A guide robot's drive wheel needs a body between its axle flange and its moulded tyre. Measure from the flange's face, z = 0, plus outward.

The flange is 42 mm in diameter, with a 21.96 mm pilot 5 mm long and six M4 threads on a 34 mm circle. A 46 mm cap goes under the screw heads outside. The tyre is 7 mm thick and 160 mm outside, and covers z −38 to +7.

The fixed bearing housing reaches into the wheel: 90 mm in diameter up to z −37, with screw heads to z −32, then 68 mm up to z −8. A guard stands at z 15.5.

Wheel load is 190 N, 600 N at worst; torque is 34 N m at peak. The tyre mustn't creep sideways when the robot turns on the spot. Floors may be wet. Make 120 a year.

The housing fills the middle of the wheel, so the hub becomes a dish: a rim that reaches back over the housing and a web at the outer end. This keeps the tread over the bearings.

At 120 a year I turn it from a sawn disc of 6061-T6 in two chuckings, and drill the screw holes in a jig. The rim is 146 mm outside, 45 mm wide and 6 mm thick, which leaves 22 mm round the housing's flange. The web is also 6 mm; its outer face lies 1 mm inside the rim's edge.

The 22 mm bore centres on the pilot, and six 4.5 mm holes take the screws. At peak torque each passes 34 N m / (6 × 17 mm) = 333 N, by clamping.

Two grooves round the rim, 4 mm wide and 0.8 mm deep, fill with tyre and stop it from creeping sideways. They don't stop it from slipping round: peak torque puts 34 N m / 73 mm = 466 N on the rim, and the tyre's TPU doesn't bond to bare aluminium. So before moulding, I have the rim's outside grit-blasted and coated with a bonding primer for TPU, grooves included; over π × 146 mm × 45 mm the bond then carries only 0.023 N/mm². Bore and web are masked meanwhile, so the bore keeps its fit on the pilot and the screws clamp bare metal.

The model, in FreeCAD:

```python
"""Wheel hub. z = 0 is the rim's inner edge and plus is outward, so the axle flange's face lies at z = 38."""

import math
import FreeCAD as App
import Part
from FreeCAD import Vector

CLEAR = {3: 3.4, 4: 4.5, 5: 5.5, 6: 6.6, 8: 9}
LEAD_IN = 0.5


def circle(d, count, start=45, step=None):
    return [(d / 2 * math.cos(a), d / 2 * math.sin(a)) for k in range(count) for a in [math.radians(start + k * (step or 360 / count))]]


WHEEL_D, WHEEL_W, WHEEL_X, TREAD = 160, 45, 180, 7  # WHEEL_X: the inner face
WEB_X, WEB_T, RIM_T, WHEEL_PILOT = 218, 6, 6, 22
WHEEL_HOLES, RIM_GROOVES, RIM_GROOVE = circle(34, 6, 0), (8, 18), (4, 0.8)


def drill(shape, d, points, z, depth):
    for x, y in points:
        shape = shape.cut(Part.makeCylinder(d / 2, depth, Vector(x, y, z - depth)))
    return shape


def spin(profile):
    """Revolves (radius, z) corners about z."""
    points = [Vector(r, 0, z) for r, z in profile]
    face = Part.Face(Part.makePolygon(points + points[:1]))
    return face.revolve(Vector(0, 0, 0), Vector(0, 0, 1), 360)


def rim_key(z):
    """A ring of tyre that lies in a groove of the rim."""
    (width, depth), rim = RIM_GROOVE, WHEEL_D - 2 * TREAD
    return ring(rim, rim - 2 * depth, width).translated(Vector(0, 0, z))


def ring(d, bore, height):
    return drill(Part.makeCylinder(d / 2, height), bore, [(0, 0)], height, height)


rim, web, c, bore = WHEEL_D / 2 - TREAD, WEB_X - WHEEL_X, LEAD_IN, WHEEL_PILOT / 2
hub = spin([(rim - RIM_T + c, 0), (rim, 0), (rim, WHEEL_W), (rim - RIM_T, WHEEL_W), (rim - RIM_T - 1, web + WEB_T), (bore, web + WEB_T), (bore, web + c), (bore + c, web),
            (rim - RIM_T - 2, web), (rim - RIM_T, web - 2), (rim - RIM_T, c)])
for z in RIM_GROOVES:
    hub = hub.cut(rim_key(z))
hub = drill(hub, CLEAR[4], WHEEL_HOLES, web + WEB_T, WEB_T)

# Before moulding, the rim's outside is grit-blasted and primed for TPU, with bore and web masked
result = hub
Part.show(result)
```
